A guide rail on an aluminium beam is held by M6 screws every 30 mm, and this part gives them their threads inside the beam's T-slot. The slot has a 10 mm opening, lips 5.5 thick under the rail, and a room 17 wide and 9 deep below them; it is open at both ends of the 3,500 mm beam. The rail is 3,496 long with 116 holes, the first 23 from its end. Two of these parts lie end to end under each rail. The screws reach 6.5 mm below the lips and clamp with about 9 kN each. 600 a year are needed.

Single slot nuts would mean 116 loose pieces to line up under each rail. One strip with 58 threads slides in at once and keeps the pitch itself. It is bright flat bar, S235, 16 x 8 mm, sawn, then drilled and tapped in a jig. Those are stock sizes and leave 1 mm of play in the slot both ways. The strip bears 3 mm wide on each lip, so 9 kN over a 30 mm pitch presses the aluminium with 50 MPa. The 8 mm thickness takes all of the screw's 6.5 mm. At 1,736 long, with 13 mm beyond the last hole, two strips leave a 4 mm gap at the middle and the pitch of 30 carries on across it. Oil is enough protection in the closed slot.

CAD program (build123d, mm):

```python
"""Rail nut strip."""

from build123d import *

RAIL_PITCH = 30
STRIP_W, STRIP_T = 16, 8  # nut strips in the slots
RAIL_STRIP_L = 1736
RAIL_STRIP_HOLES = [(k - 28.5) * RAIL_PITCH for k in range(58)]
LOW = (Align.CENTER, Align.CENTER, Align.MIN)
width = STRIP_W
thickness = STRIP_T
length = RAIL_STRIP_L
d = 6
places = RAIL_STRIP_HOLES

with BuildPart() as p:
    Box(width, length, thickness, align=LOW)
    with Locations(*[(0, y, thickness) for y in places]):
        Hole(d / 2, thickness)

result = p.part
```
